A robot's turning upper body needs closing from below. Datum: waist axis and turret's underside, x to the rear, y to the left, in mm.

- Turret: M8 threads at (−119, ±110) and (173, ±110); a boss 200 across hangs down on the axis; the front edge is at x −135.
- A stop dog is screwed to the turret at x 140 to 184, y ±56, and a clamp screw at (132, 0).
- A stop pin with a 62 collar, at (−160, 0) on the pedestal, is renewed from above.
- Access for a screw at (−119, 0) and an 8 mm pin at (106, 106).
- Plastic shell halves are screwed on from below; their feet lie under the floor and rise outward at 3°, with their upper faces level with the datum at the screws: M6 at (−265, ±247) and (344, ±247), about 40 N each.
- End panels: M5 at (−264, ±80), screwed from above, and (343, ±80), from below.
- A fixed ring, 400 across, ends 16 below the datum.
- 120 a year.

The floor is a wide, lightly loaded sheet full of openings, so it is laser-cut from 5052 and bent twice. It is 640 mm long, and each side is bent up by 3° from 169 mm outward, so that the shell's feet lie flat against its underside.

The thickness is 4 mm. At the farthest shell foot, 219 mm from its turret screw, 40 N bends a strip 100 mm wide with 40 × 219 / 267 = 33 MPa, well below the sheet's yield of about 190 MPa. The floor also leaves 12 mm over the fixed ring.

The boss passes a 204 mm hole. One slot clears both dog and clamp screw. A 70 mm hole for the stop pin is centred 8 mm ahead of it: the pin is lifted from its seat, moved forward past the turret's front edge, and drawn up. Two 14 mm holes give access to screw and locking pin.

Clinch nuts are pressed in for the shell and the rear panel, where screws come from below. The front panel's screws pass through plain 5.5 mm holes.

The model, in build123d:

```python
"""Shell floor. X to the rear, Y up from the robot's foot, Z to the left; the waist axis is at X = Z = 0, and the turret's underside at Y = 490."""

from math import cos, dist, radians, sin, tan
from typing import NamedTuple
from build123d import *

WAIST_MASTER = (106, -106)
STOP_AT = (-160, 0)
STOP_COLLAR = (62, 10)
DOG_ENDS = (140, 184)
DOG_BASE = (112, 14)
DECK = 490
RAILS = (-119, 173)
DECK_CLAMPS = [(RAILS[0], 0), (132, 0)]
BOSS_R = 100
CREASE, SHELL_WALL, SHELL_DRAFT = 12, 4, 3
SHELL_BOTTOM = 499
RIM = (220, -390, -210, 1270, 436, (2000, 190, 100))  # Z; nose, knee, top, back; corner radii
SKIRT = (-286, 368, 264)  # front and rear corner of the bottom, and its Z
FLOOR, FLOOR_ENDS, FLOOR_HALF = 4, (-280, 360), 262
FLOOR_BOLTS = [(x, z) for x in RAILS for z in (-110, 110)]
SHELL_FEET, PANEL_BOLTS = [(-265, 247), (344, 247)], [(x, z) for x in (-264, 343) for z in (-80, 80)]
STAY_TOP = (195, 285)
STAY_SCREWS = 205
PITCH = {3: 0.5, 4: 0.7, 5: 0.8, 6: 1, 8: 1.25, 10: 1.5, 12: 1.75, 16: 2}
CLEAR = {3: 3.4, 4: 4.5, 5: 5.5, 6: 6.6, 8: 9, 10: 11, 12: 13.5, 16: 17.5}
CLINCH = {5: (6.4, 8.7, 2), 6: (8.75, 11, 4)}
PLUS_Y = (0, 1, 0)


class Holes(NamedTuple):
    """Like holes: their mouths, the way that these face, diameter and depth."""

    at: list
    out: tuple
    d: float
    depth: float
    kind: str = "drill"  # drill, tap, ream, spot (a spot face), or seat: flat-bottomed, with a lead-in
    blind: bool = False
    sink: float = 0  # depth of a counterbore
    head: float = 0  # its diameter
    fine: float = 0  # a thread's pitch, if it is not coarse
    jig: bool = False  # a jig's drill has a point of 118 degrees, not 140, and its reamer goes right down

    @property
    def pitch(self):
        return self.fine or PITCH[self.d]

    def places(self, lift=0):
        return [Plane(Vector(p) + Vector(self.out) * (lift - self.sink), z_dir=self.out).location for p in self.at]


def tap_drill(m, pitch=0):
    return round(m - (pitch or PITCH[m]) + 0.01, 1)


def rounded(points, closed=True):
    """A wire through (x, y), or (x, y, radius) where the corner is rounded."""
    spots, ends, edges = [Vector(p[0], p[1]) for p in points], [], []
    for k, p in enumerate(points):
        if len(p) < 3:
            ends.append((spots[k], None, spots[k]))
            continue
        a, b = (spots[k - 1] - spots[k]).normalized(), (spots[(k + 1) % len(spots)] - spots[k]).normalized()
        half = radians(a.get_angle(b)) / 2
        ends.append((spots[k] + a * (p[2] / tan(half)), spots[k] + (a + b).normalized() * (p[2] / sin(half) - p[2]), spots[k] + b * (p[2] / tan(half))))
    for k, (a, middle, b) in enumerate(ends):
        if middle is not None:
            edges.append(Edge.make_three_point_arc(a, middle, b))
        if (closed or k < len(ends) - 1) and (ends[(k + 1) % len(ends)][0] - b).length > 1e-6:
            edges.append(Edge.make_line(b, ends[(k + 1) % len(ends)][0]))
    return Wire(edges)


def shape(points):
    face = Face(rounded(points))
    return face if face.normal_at().Z > 0 else -face


def oblong(x0, x1, y0, y1, r=0):
    return shape([(x, y, r)[: 3 if r else 2] for x, y in ((x0, y0), (x1, y0), (x1, y1), (x0, y1))])


def prism(face, z0, z1, plane=Plane.XY, mode=Mode.ADD, taper=0):
    """Extrudes a face from z0 to z1 along the plane's normal."""
    return extrude(face.moved(plane.offset(z0).location), abs(z1 - z0), plane.z_dir * (1 if z1 > z0 else -1), taper=taper, mode=mode)


def chamfered(profile):
    """The corners of a turned profile (radius, z), where a third number breaks the corner by so much."""
    points = []
    for k, p in enumerate(profile):
        ends = (profile[k - 1], profile[(k + 1) % len(profile)]) if len(p) > 2 else ()
        points += [tuple(u + (v - u) * p[2] / dist(p[:2], q[:2]) for u, v in zip(p[:2], q)) for q in ends] or [p]
    return points


def spun(profile):
    return Solid.revolve(Face(Wire.make_polygon([(r, 0, z) for r, z in chamfered(profile)])), 360, Axis.Z)


def drill(*sets):
    """Cuts sets of holes; a blind one runs on past its thread or reamed length, and ends in the drill's point."""
    for h in sets:
        r, mouth = h.d / 2, [(h.head / 2, 0), (h.head / 2, -h.sink), (h.d / 2, -h.sink)] if h.sink else [(h.d / 2, 0)]
        if h.kind == "seat":
            mouth = [(r + 0.8, 0), (r, -0.8)]
        floor = [(0, -h.depth)]
        if h.blind:
            core, end = (tap_drill(h.d, h.pitch) / 2, h.depth + 3 * h.pitch) if h.kind == "tap" else (r - 0.1 * (not h.jig), h.depth + 1.5)
            floor = [(core, -h.depth), (core, -end), (0, -end - core * tan(radians(31 if h.jig else 20)))]
        cutter = spun([(0, 1), (mouth[0][0], 1), *mouth, (r, -h.depth), *floor])
        add([cutter.moved(place) for place in h.places(h.sink)], mode=Mode.SUBTRACT)


def strip(path, thickness, radius):
    """The section of a bent sheet: the path is one face, and the metal lies to its left."""
    ways = [(Vector(b) - Vector(a)).normalized() for a, b in zip(path, path[1:])]
    near, far = [], []
    for p, a, b in zip(path, ways[:1] + ways, ways + ways[-1:]):
        left, bend = (Vector(-a.Y, a.X) + Vector(-b.Y, b.X)) / (1 + a.dot(b)), a.cross(b).Z
        radii = () if abs(bend) < 1e-9 else (radius + thickness, radius)[:: 1 if bend > 0 else -1]
        near.append((*p, *radii[:1]))
        far.append((p[0] + left.X * thickness, p[1] + left.Y * thickness, *radii[1:]))
    return shape(near + far[::-1])


SHELL_LEAN = tan(radians(SHELL_DRAFT))


def rim_at(z, skin=CREASE):
    """Nose, top, back and bottom of the shell's skin at that Z."""
    flare = (RIM[0] - z) * SHELL_LEAN
    return RIM[1] - 1.4 * flare - skin, RIM[3] + flare + skin, RIM[4] + flare + skin, SHELL_BOTTOM - (SKIRT[2] - z) * SHELL_LEAN - skin


def shell_holes(s, depth=0, d=CLEAR[6]):
    """The screws of a shell half, two from below and two from above, at a depth under its skin."""
    below, above = [(0, way * cos(radians(SHELL_DRAFT)), s * sin(radians(SHELL_DRAFT))) for way in (-1, 1)]
    feet = [Vector(x, rim_at(z)[3], s * z) - Vector(below) * depth for x, z in SHELL_FEET]
    tops = [Vector(x, rim_at(STAY_SCREWS)[1], s * STAY_SCREWS) - Vector(above) * depth for x in (STAY_TOP[0] + 18, STAY_TOP[1] - 18)]
    return [Holes([tuple(p) for p in at], out, d, SHELL_WALL + 1) for at, out in ((feet, below), (tops, above))]


FLOOR_UNDER = DECK - FLOOR
FLOOR_KNEE = SKIRT[2] - (SHELL_BOTTOM - CREASE + SHELL_WALL - FLOOR_UNDER) / SHELL_LEAN


def flat_holes(points, y, d, depth):
    return Holes([(x, y, z) for x, z in points], PLUS_Y, d, depth)


def lift(z):
    return Pos(0, 0, z)


wing = (FLOOR_HALF, FLOOR_UNDER + (FLOOR_HALF - FLOOR_KNEE) * SHELL_LEAN)
with BuildPart() as floor:
    prism(strip([(-wing[0], wing[1]), (-FLOOR_KNEE, FLOOR_UNDER), (FLOOR_KNEE, FLOOR_UNDER), wing], FLOOR, 6), -FLOOR_ENDS[1], -FLOOR_ENDS[0], Plane.ZY)
    prism(oblong(DECK_CLAMPS[1][0] - 8, DOG_ENDS[1] + 3, -DOG_BASE[0] / 2 - 3, DOG_BASE[0] / 2 + 3, 4), -DECK, -FLOOR_UNDER, Plane.XZ, Mode.SUBTRACT)
    drill(flat_holes([(0, 0)], DECK, 2 * BOSS_R + 4, FLOOR), flat_holes(FLOOR_BOLTS, DECK, CLEAR[8], FLOOR), flat_holes([(STOP_AT[0] - 8, 0)], DECK, STOP_COLLAR[0] + 8, FLOOR),
          flat_holes([DECK_CLAMPS[0], (WAIST_MASTER[0], -WAIST_MASTER[1])], DECK, 14, FLOOR), flat_holes(PANEL_BOLTS[:2], DECK, CLEAR[5], FLOOR), flat_holes(PANEL_BOLTS[2:], DECK, CLINCH[5][0], FLOOR),
          *(shell_holes(s, SHELL_WALL, CLINCH[6][0])[0] for s in (1, -1)))

result = floor.part
```
